The lower body of a robot vacuum's removable bin, holding dust in front and a fan behind. Datum: robot's centre, x to the rear, heights from the floor.

- Bay: 191.9 mm wide at the floor, wider above. The underside is at 10.
- A door closes the whole front at x 45.5. It leans with the tub's draft, to x 45.9 at the floor. Its two snap arms, at y ±90.7 and 17 to 23 high, catch 10 mm behind that face.
- A deck lies on top at 55.5, with 2.9 mm screws at (55, ±78).
- A separate rear wall closes the back above 22. Its tabs rest at height 34 at (126, ±50) and (102, ±83), and 2.9 mm screws go up through them into posts under the deck.
- The filter's underside is at 45, between x 56.5 and 83.
- The fan is centred at x 121, with walls round it to radius 31.
- At least 0.2 litres of dust, 0.1 kg, kept apart from the fan.
- 200,000 a year.

Dust must fall out in one tip, so the tub has no front wall; the door meets the bare ends of its floor and sides. A partition at x 87 separates dust from fan. Up to the filter the dust room measures 41.5 × 187 × 32.5 mm, or 0.25 litres.

It is injection moulded in ABS with 2.5 mm walls; draft on both faces thins the partition from 2.5 mm at its foot to 1.7 mm at the top. The width is 192 mm at the top and narrows by 0.55° draft to about 191 at the floor, so it slides into the bay. A slide in the mould shuts the open front.

Four hollow posts rise to 34 under the rear wall's tabs, and screws pass up inside them, out of sight. Two more posts at (55, ±78) take the deck's screws. Beads on the side walls give the door's snap arms an edge to catch. A shallow recess under the front edge takes a fingernail. The feet of walls and posts are rounded.

CAD program (FreeCAD, mm):

```python
"""Bin tub."""

import math
import FreeCAD as App
import Part
from FreeCAD import Vector

SIDES = (-1, 1)
WALL = 2.5
DRAFT = 0.55
PLAY = 0.3  # between mouldings that pass each other
ROOT_R, SMALL_ROOT_R = 1, 0.6  # inside corners of housing walls and of thin ones
LARGE = 2.9  # thread-forming screws
PILOT = {LARGE: 2.3}
CLEAR = {LARGE: 3.2}
BODY_R = 157.5
TOP = 80
BELLY_Z = 51.7  # the widest line
BELLY_R = 65  # the side is one arc
SKIRT_Z = 22
FLOOR_Z = 10
FLOOR_TOP = FLOOR_Z + WALL
FLOOR_R = 137
DISH_R = 148.6
BIN_X = 43
BIN_HALF = 96
TUB_X = BIN_X + WALL  # the door closes the tub's whole front
BIN_TOP = 58
TUB_Z = BIN_TOP - WALL
PARTITION_X = 87
BIN_SCREWS, BIN_TAB_Z, DECK_SCREW = ((126, 50), (102, 83)), 34, (55, 78)
DOOR_CATCH_Y = 90.7
DOOR_CATCH_Z = (17, 23)
DOOR_CATCH_L = 10


def tan(degrees):
    return math.tan(math.radians(degrees))


def both(*spots):
    """Each spot on the left, then on the right."""
    return [(x, side * y) for x, y in spots for side in SIDES]


def rect(x0, x1, y0, y1):
    return [(x0, y0), (x1, y0), (x1, y1), (x0, y1)]


def twin(shape):
    """A shape on the right and its mirror image on the left."""
    return [shape, shape.mirror(Vector(0, 0, 0), Vector(0, 1, 0))]


def prism(points, start, end):
    """A convex, counter-clockwise outline extruded from one height to another, narrowing by the draft as it goes."""
    inset = abs(end - start) * tan(DRAFT)
    base = [Vector(x, y, start) for x, y in points]
    tip = []
    for before, corner, after in zip(base[-1:] + base[:-1], base, base[1:] + base[:1]):
        a, b = (corner - before).normalize(), (after - corner).normalize()
        move = inset / (1 + a.dot(b))
        tip.append(corner + Vector(-(a.y + b.y) * move, (a.x + b.x) * move, end - start))
    outlines = [base[::-1], tip]
    for i in range(len(base)):
        j = (i + 1) % len(base)
        outlines.append([base[i], base[j], tip[j], tip[i]])
    faces = [Part.Face(Part.makePolygon(outline + outline[:1])) for outline in outlines]
    return Part.makeSolid(Part.makeShell(faces))


def turned(*profile, bulge=None):
    """A solid of revolution about z through points (radius, height), closed by a line or by an arc through bulge."""
    points = [Vector(-r, 0, z) for r, z in profile]
    if bulge:
        closing = Part.Arc(points[-1], Vector(-bulge[0], 0, bulge[1]), points[0]).toShape()
    else:
        closing = Part.makeLine(points[-1], points[0])
    wire = Part.Wire(Part.makePolygon(points).Edges + [closing])
    return Part.Face(wire).revolve(Vector(0, 0, 0), Vector(0, 0, 1), 360)


def boss(spots, d, root, tip):
    """Round posts, d across at the tip."""
    return [Part.makeCone(d / 2 + (tip - root) * tan(DRAFT), d / 2, tip - root, Vector(x, y, root)) for x, y in spots]


def hole(spots, d, mouth, end, lead=0.3):
    """Holes with a lead-in at the mouth."""
    way = math.copysign(lead, end - mouth)
    pin = turned((0, mouth), (d / 2 + lead, mouth), (d / 2, mouth + way), (d / 2, end), (0, end))
    return [pin.translated(Vector(x, y, 0)) for x, y in spots]


def skin_r(z, inset=0):
    return BODY_R - BELLY_R + math.sqrt((BELLY_R - inset) ** 2 - (z - BELLY_Z) ** 2)


def dish_slope(inset=0):
    """The lower and the upper end of the underside's sloping edge."""
    slant = inset * math.sqrt(2)
    return ((FLOOR_R + inset - slant, FLOOR_Z + inset),
            (DISH_R - slant + inset, SKIRT_Z - PLAY + inset))


def dish_room():
    """The inside of the underside, with a round corner between floor and slope, and all that is above."""
    (r0, z0), (r1, z1) = dish_slope(WALL)
    lean = math.atan2(z1 - z0, r1 - r0)
    flat = r0 - WALL * math.tan(lean / 2)
    rim = SKIRT_Z - PLAY

    def corner(angle):
        return flat + WALL * math.sin(angle), FLOOR_TOP + WALL - WALL * math.cos(angle)

    return turned(corner(lean), (r0 + (rim - z0) * (r1 - r0) / (z1 - z0), rim), (200, rim), (200, TOP),
                  (0, TOP), (0, FLOOR_TOP), (flat, FLOOR_TOP), bulge=corner(lean / 2))


TUB_SIDE = BIN_HALF - WALL - 0.6

outside = rect(TUB_X, 200, -BIN_HALF, BIN_HALF)
room = rect(BIN_X, 210, WALL - BIN_HALF, BIN_HALF - WALL)
bead = TUB_X + DOOR_CATCH_L
rim_z = SKIRT_Z - PLAY
rim_r = skin_r(rim_z, WALL + PLAY)

envelope = turned((skin_r(TOP, WALL + PLAY), TOP), (0, TOP), (0, FLOOR_Z), *dish_slope(), (rim_r, rim_z),
                  bulge=(skin_r(BELLY_Z, WALL + PLAY), BELLY_Z))

tub = prism(outside, TUB_Z, FLOOR_Z).common(envelope)
tub = tub.cut(prism(room, TUB_Z, FLOOR_TOP).common(dish_room())).removeSplitter()

overhang = Part.makeBox(30, BIN_HALF + 1 - TUB_SIDE, rim_z - FLOOR_Z, Vector(100, TUB_SIDE, FLOOR_Z))
overhang = overhang.cut(Part.makeCylinder(rim_r, SKIRT_Z + 5))
tub = tub.cut(twin(overhang)).removeSplitter()

partition = prism(rect(PARTITION_X, PARTITION_X + WALL, 1.5 - BIN_HALF, BIN_HALF - 1.5), FLOOR_TOP - 1, TUB_Z)
tub = tub.fuse(partition).removeSplitter()

barb_stop = prism([(bead - 5, BIN_HALF - 2), (bead - 1.2, DOOR_CATCH_Y + 0.1),
                   (bead - 0.4, DOOR_CATCH_Y + 0.1), (bead + 0.6, BIN_HALF - 2)],
                  FLOOR_TOP - 0.1, DOOR_CATCH_Z[1] + 3)
tub = tub.fuse(twin(barb_stop)).removeSplitter()  # the door's barbs catch behind these

nail = Part.makeBox(TUB_X + 5 - BIN_X, 24, 1.1, Vector(BIN_X, -12, FLOOR_Z))
nail = nail.makeFillet(2, [e for e in nail.Edges if e.Length < 2])
tub = tub.cut(nail)  # for a fingernail

# hollow posts up which a screw goes from below
spots = both(*BIN_SCREWS)
low, high = dish_slope(0.6)
above_dish = turned((0, low[1]), low, high, (high[0], TOP), (0, TOP))
posts = [post.common(above_dish) for post in boss(spots, 9.4, FLOOR_TOP - 1, BIN_TAB_Z)]
tub = tub.fuse(posts).removeSplitter()
tub = tub.cut(boss(spots, 6.2, FLOOR_Z - 1, BIN_TAB_Z - WALL))
tub = tub.cut(hole(spots, CLEAR[LARGE], BIN_TAB_Z - WALL, BIN_TAB_Z))

# screw posts that stand on the floor, cored from below to 1.5 short of the pilot hole
spots = both(DECK_SCREW)
depth = 8
tub = tub.fuse(boss(spots, 6, FLOOR_TOP - 1, TUB_Z)).removeSplitter()
tub = tub.cut(boss(spots, 6 - 3.2, FLOOR_Z - 1, TUB_Z - depth - 1.5))
tub = tub.cut(hole(spots, PILOT[LARGE], TUB_Z, TUB_Z - depth))

# inside corners around the partition and along the front part of the floor
corners = []
for edge in tub.Edges:
    if edge.Length > 26:
        middle = edge.CenterOfMass
        if 60 < middle.x < 100 and abs(middle.y) < BIN_HALF - 1 and FLOOR_TOP - 0.5 < middle.z < TUB_Z - 0.5:
            corners.append(edge)
tub = tub.makeFillet(ROOT_R, corners)

# at the feet of the posts, and of the side walls behind the partition
feet = []
for edge in tub.Edges:
    if edge.Length > 6 and abs(edge.CenterOfMass.z - FLOOR_TOP) < 0.01:
        middle = edge.CenterOfMass
        post_foot = isinstance(edge.Curve, Part.Circle) and edge.Curve.Radius < 5
        wall_foot = middle.x > PARTITION_X and abs(middle.y) > BIN_HALF - 3
        if post_foot or wall_foot:
            feet.append(edge)
tub = tub.makeFillet(SMALL_ROOT_R, feet)

result = tub
Part.show(result)
```
